- Spins eight 1.5 or 2 mL tubes at 7000 rpm, with at least 1,800 × g at the tips.
- Tubes: 10.8 mm body, 13 mm rim, 39 mm long, 3 g, centre of mass 19 mm below the rim. They drop in by hand.
- Datum: the axis and the hub's underside.
- Drive post: 10° cone per side, 18 mm across at the datum, 10 mm high, with two flats about 12.4 mm apart.
- A 5.5 mm wide clip on each flat: relaxed, its 45° underside crosses a plane 6.35 mm from the axis at height 10.6. Seated, it should stay bent about 0.4 mm.
- Below: a cone of radius 11 at −3.6 and 21.5 at −6; a deck at −23.5, rising to −19 beyond radius 44.
- Lid: inside radius about 50 at height 12.
- Detergent, 70% ethanol; 30,000 a year.

Each tube pulls with 0.003 × 0.030 × 733² = 48 N, so the rotor must be stiff and strong: glass-filled nylon, injection moulded.

The rims fit on a radius of 18.5 mm with about 1 mm between them. Tilted 36°, the tips reach 40.7 mm, which gives 2,230 × g.

Across the tube the pull is 48 × cos 36° = 39 N, 19 mm below the rim. A ring under the dish, 3 mm thick, backs each tube about 11 mm below the rim and takes some 39 × 19 / 11 = 67 N. The holes cut only its inner corner, so its foot runs unbroken and works as a hoop. A second, inner ring guides the tubes.

The holes are 11 mm with a lead-in. The dish is only 3.4 mm thick, so two straight-pull mould halves can shut off inside the slanted holes. The hub is 11 mm high, which keeps the clips bent 0.4 mm. Its bore has a 1 mm lead-in at the flats.

CAD program (build123d, mm):

```python
"""Rotor."""

import math
from functools import cache
from build123d import *

POST_D = 18
POST_TAPER = 10
POST_FLATS = 12.4
FLAT_PLAY = 0.15
POST_LEAD = 1
HUB_R, HUB_TOP_R, HUB_H = 10.6, 8.5, 11  # bevelled to clear the caps' thumb tabs
PLACES, TUBE_ANGLE, TUBE_R, TUBE_Z = 8, 36, 18.5, 14
HOLE_D, HOLE_LEAD, HOLE_L, SPOT_D = 11, 0.5, 16, 13.6  # tube 1.5 hole
ROTOR_TOP, DISH_T = 19, 3.4
ROTOR_SKIRT = (29, ROTOR_TOP), (30.6, 15.8), (43.3, 6.3), (43.2, 4.6)
ROTOR_UNDER = (41.8, 4.6), (31.7, 12.1), (31.6, 6), (28.6, 6), (28.4, 13.5)  # a ring that backs the tubes; its foot runs unbroken outside the holes
VALLEY_R = 26.5  # where the dish's underside turns toward that ring
SADDLE_IN, SADDLE_OUT, SADDLE_Z = 17.4, 19.2, 2.5  # a second ring, which guides them from inside
TUBE_SEATS = [Rot(0, 0, 360 * (k + 0.5) / PLACES) * Pos(0, TUBE_R, TUBE_Z) * Rot(TUBE_ANGLE, 0, 0) for k in range(PLACES)]


def tan(degrees):
    return math.tan(math.radians(degrees))


def turned(*points, blends=None):
    """A profile turned about z; blends gives the radius at some of its corners."""
    with BuildPart() as body:
        with BuildSketch(Plane.XZ) as profile:
            Polygon(*points, align=None)
            for corner, radius in (blends or {}).items():
                fillet(profile.vertices().sort_by_distance((*corner, 0))[0], radius)
        revolve(axis=Axis.Z)
    return body.part


def across(width, *points):
    """A side view, extruded along x."""
    with BuildPart() as body:
        with BuildSketch(Plane.YZ):
            Polygon(*points, align=None)
        extrude(amount=width / 2, both=True)
    return body.part


def rod(d, z0, z1, draft=0.5):
    """A round boss or core pin, d across at z0 and wider toward z1."""
    return turned((0, z0), (d / 2, z0), (d / 2 + abs(z1 - z0) * tan(draft), z1), (0, z1))


def post_cone(z0, z1):
    """The cone that the post and the rotors' bores share. It enters a hub from the underside only."""
    return rod(POST_D - 2 * z1 * tan(POST_TAPER), z1, z0, POST_TAPER)


def rotor_bore():
    flat = POST_FLATS / 2 + FLAT_PLAY
    side = (flat, HUB_H), (flat + 0.1, 2 * POST_LEAD), (flat + 0.1 + POST_LEAD, 0)
    with BuildPart() as bore:
        add(post_cone(0, HUB_H))
        add(across(2 * POST_D, *side, *[(-y, z) for y, z in reversed(side)]), mode=Mode.INTERSECT)
    return bore.part


def dish_z(r, depth=0):
    """Height of the rotor's dish, which stands square to the tubes."""
    return TUBE_Z + (r - TUBE_R) * tan(TUBE_ANGLE) + (0.3 - depth) / math.cos(math.radians(TUBE_ANGLE))


def tube_hole():
    return turned((0, -HOLE_L), (HOLE_D / 2, -HOLE_L), (HOLE_D / 2, -HOLE_LEAD), (HOLE_D / 2 + HOLE_LEAD, 0), (SPOT_D / 2, 0), (SPOT_D / 2 + 1.5, 1.5), (0, 1.5))


@cache
def make_rotor():
    mouth = TUBE_R + (ROTOR_TOP - dish_z(TUBE_R)) / tan(TUBE_ANGLE)
    valley = dish_z(VALLEY_R, DISH_T)
    saddle = (SADDLE_OUT, dish_z(SADDLE_OUT, DISH_T)), (SADDLE_OUT - 0.15, SADDLE_Z), (SADDLE_IN + 0.15, SADDLE_Z), (SADDLE_IN, dish_z(SADDLE_IN, DISH_T))
    with BuildPart() as rotor:
        add(turned((0, HUB_H), (HUB_TOP_R, HUB_H), (HUB_R, dish_z(HUB_R)), (mouth, ROTOR_TOP), *ROTOR_SKIRT, *ROTOR_UNDER,
                   (VALLEY_R + 0.7, valley), (VALLEY_R, valley), *saddle, (HUB_R + 0.1, dish_z(HUB_R, DISH_T)), (HUB_R, 0), (0, 0),
                   blends={ROTOR_SKIRT[0]: 1.2, ROTOR_SKIRT[1]: 3, ROTOR_SKIRT[2]: 1, (mouth, ROTOR_TOP): 1.5}))
        add(rotor_bore(), mode=Mode.SUBTRACT)
        with Locations(*TUBE_SEATS):
            add(tube_hole(), mode=Mode.SUBTRACT)
    return rotor.part


result = make_rotor()
```
